This housing joins a robot's forearm to its wrist and holds two right-angle gear sets in grease.

Datum: wrist centre; x forward, y along the bend axis, z up.

- Forearm face at x −140: M5 threads at (y, z) (−36, ±44), (−96, 0), (−96, ±28); 4 mm dowels at (−36, ±28).
- Two motors behind that face, on axes (−66, 23) and (−68, −23): pilots 40 and 34, M4 four on 57 and two on 46.
- Their pinions run in 30 mm bearings, ending with a shim 94.5 mm from the face and clamped by M32 × 1.5 rings.
- Wrist bearing 50 × 66 × 8, face at y −44; clamp ring with eight M3 on 75.
- Two 80 mm gears on the bend axis, y −55 to −79. Cover at y −86, eight M4 on 96.
- Keep y above −44 free within 110 mm of the bend axis, where wrist and torch mount swing, and above −48 between 60 and 71 mm, where the clamp ring at the wrist's front swings past.
- Pinion thrust 1.7 kN, at peak 4.1.
- 800 yearly.

Gear room, pinion bores and forearm flange must keep their places to each other, so they are one piece. I cast it in A356 by the investment process, which gives the eight-sided body and its neck close to size, and mill and bore it from three sides.

The body is 108 mm across flats round an 84 mm gear room. Both pinions lie in a solid neck, bored from the forearm side. There 16 mm of metal stays between the two bearing bores. Towards the free space the wall is only 2.4 mm at the J5 bore, the price of keeping the neck back from it.

The flange is 14 mm thick. Its screws stand outside the neck, where a key reaches them. The M32 threads clamp each bearing stack against the floor of its bore. Thrust goes into that floor one way and into the threads the other.

The wrist bearing's seat is 0.15 mm shallower than the bearing, so the clamp ring presses on the bearing and not on the case.

CAD program (CadQuery, mm):

```python
"""Wrist gear case."""

import math
import cadquery as cq


def sin(a): return math.sin(math.radians(a))


def cos(a): return math.cos(math.radians(a))


def tan(a): return math.tan(math.radians(a))


def circle(d, count, first=0): return [(d / 2 * cos(first + 360 * k / count), d / 2 * sin(first + 360 * k / count)) for k in range(count)]


PITCH = {3: 0.5, 4: 0.7, 5: 0.8, 6: 1, 8: 1.25, 10: 1.5, 12: 1.75, 16: 2, 20: 1.5, 32: 1.5}
CLEARANCE = {3: 3.4, 4: 4.5, 5: 5.5, 6: 6.6, 8: 9, 10: 11, 12: 13.5, 16: 18}
NIP = 0.15  # a bearing ring stands this proud of its seat, so that the screws clamp it whatever the tolerances
LEAD_IN = 0.5
MOTOR_PILOT_HIGH = 2.5
MOTOR_FLANGE = 5
HYPOID_OFFSET = 23
BEARING_7200 = (10, 30, 9)
J5_BEARING = (50, 66, 8)
J5_SEAL = (54, 61, 4)
GROOVE_DEEP = 1.6
GROOVE_WIDE = 2.6
PINION_SHIM = (24, 29.9, 0.5)
CHEEK_FRONT = -140
CHEEK_IN = -30
CHEEK_OUT = -101
CASE_R, CASE_IN, CASE_OUT, CASE_NECK_IN, CASE_NECK_HALF, CASE_FLANGE, CASE_ROOM, CASE_ROOM_FLOOR = 54, 44, 86, 48.6, 42, 14, 84, 54.5
CASE_OUTLINE = circle(2 * CASE_R / cos(22.5), 8, 22.5)
J5_PINION_SPOT, J6_PINION_SPOT = (-66, HYPOID_OFFSET), (-68, -HYPOID_OFFSET)
GLAND_ENDS = (4, 12, 58)
GLAND_D = 32
PINION_SHOULDER = 94
PINION_TIP = 121
CASE_BOLTS = [(-36, -44), (-36, 44), (-96, -28), (-96, 0), (-96, 28)]
CASE_DOWELS = [(-36, -28), (-36, 28)]


def spin(profile):
    """A closed profile of (diameter, z) revolved about z."""
    return cq.Workplane("XZ").polyline([(d / 2, z) for d, z in profile]).close().revolve(360, (0, 0, 0), (0, 1, 0)).val()


def sunk(face, spots, profile):
    """That round profile at each spot; the face's normal points into the metal."""
    shape = spin(profile)
    return face.pushPoints(spots).eachpoint(lambda loc: shape.moved(loc), useLocalCoordinates=True)


def drilled(face, spots, d, deep):
    """Holes of full diameter to that depth."""
    return sunk(face, spots, [(0, 0), (d, 0), (d, deep), (0, deep + d / 2 * tan(20))])


def thread_depth(d, length, grip):
    return math.ceil(length - grip + 1.5 * PITCH[d])


def tapped(face, spots, d, length, grip):
    """Blind tapped holes; threads are drawn at their major diameter."""
    thread = thread_depth(d, length, grip)
    core = round(d - PITCH[d], 1)
    deep = thread + math.ceil(2.5 * PITCH[d])
    return sunk(face, spots, [(0, 0), (d, 0), (d, thread), (core, thread), (core, deep), (0, deep + core / 2 * tan(20))])


CENTRE = (0, 0)

inner = cq.Workplane("XZ", origin=(0, -CASE_IN - NIP, 0))
outer = cq.Workplane("ZX", origin=(0, -CASE_OUT, 0))
back = cq.Workplane("YZ", origin=(CHEEK_FRONT, 0, 0))
case_wide = CASE_OUT - CASE_IN - NIP

case = inner.polyline(CASE_OUTLINE).close().extrude(case_wide).edges("|Y").fillet(7)
neck = (
    cq.Workplane("XZ", origin=(0, -CASE_NECK_IN, 0))
    .moveTo(CHEEK_FRONT / 2, 0)
    .rect(-CHEEK_FRONT, 2 * CASE_NECK_HALF)
    .extrude(CASE_OUT - CASE_NECK_IN - 0.5)
)
flange_out, flange_in = CHEEK_OUT + 0.5, CHEEK_IN - 1
flange = (
    back.moveTo((flange_out + flange_in) / 2, 0)
    .rect(flange_in - flange_out, 106)
    .extrude(CASE_FLANGE)
    .edges("|X")
    .fillet(8)
)
case = case.union(neck).union(flange)

# bearing seat, gear room and the O-ring's counterbore
floor = CASE_ROOM_FLOOR - CASE_IN - NIP
seat = J5_BEARING[2] - NIP
case = case.cut(sunk(inner, [CENTRE], [
    (0, 0),
    (J5_BEARING[1] + 2 * LEAD_IN, 0),
    (J5_BEARING[1], LEAD_IN),
    (J5_BEARING[1], seat),
    (J5_BEARING[1] - 5, seat),
    (J5_BEARING[1] - 5, floor),
    (CASE_ROOM, floor),
    (CASE_ROOM, case_wide - GROOVE_DEEP),
    (CASE_ROOM + 2 * GROOVE_WIDE, case_wide - GROOVE_DEEP),
    (CASE_ROOM + 2 * GROOVE_WIDE, case_wide),
    (0, case_wide),
]))

# motor pilots, gland threads and pinion bearings
pilot_deep = MOTOR_PILOT_HIGH + 0.5
shoulder = PINION_SHOULDER + PINION_SHIM[2]
for spot, pilot, holes in (
    (J5_PINION_SPOT, 40, circle(57, 4, 45)),
    (J6_PINION_SPOT, 34, circle(46, 2, -45)),
):
    case = case.cut(sunk(back, [spot], [
        (0, 0),
        (pilot + 2 * LEAD_IN, 0),
        (pilot, LEAD_IN),
        (pilot, pilot_deep),
        (GLAND_D, pilot_deep),
        (GLAND_D, GLAND_ENDS[1] + 2),
        (GLAND_D - PITCH[GLAND_D], GLAND_ENDS[1] + 2),
        (GLAND_D - PITCH[GLAND_D], GLAND_ENDS[1] + 5),
        (BEARING_7200[1], GLAND_ENDS[1] + 5),
        (BEARING_7200[1], shoulder),
        (17, shoulder),
        (17, PINION_TIP - 5),
        (0, PINION_TIP - 5),
    ]))
    case = case.cut(tapped(back, [(spot[0] + a, spot[1] + b) for a, b in holes], 4, 12, MOTOR_FLANGE))

# joint to the forearm
case = case.cut(back.pushPoints(CASE_BOLTS).circle(CLEARANCE[5] / 2).extrude(CASE_FLANGE))
case = case.cut(drilled(back, CASE_DOWELS, 4 + 0.03, 8))

# cover and retainer screws
case = case.cut(tapped(outer, circle(96, 8), 4, 12, 3))
case = case.cut(tapped(inner, circle(75, 8, 22.5), 3, 10, J5_SEAL[2] + NIP))

# drain, and the hole for the two-pin gauge at the joint's zero
case = case.cut(tapped(cq.Workplane("ZY", origin=(CASE_R, 0, 0)), [(0, -60)], 8, 8, 0))
case = case.cut(drilled(cq.Workplane("YX", origin=(0, 0, CASE_R)), [(-CASE_IN - 5, 0)], 3, 3))

result = case
```
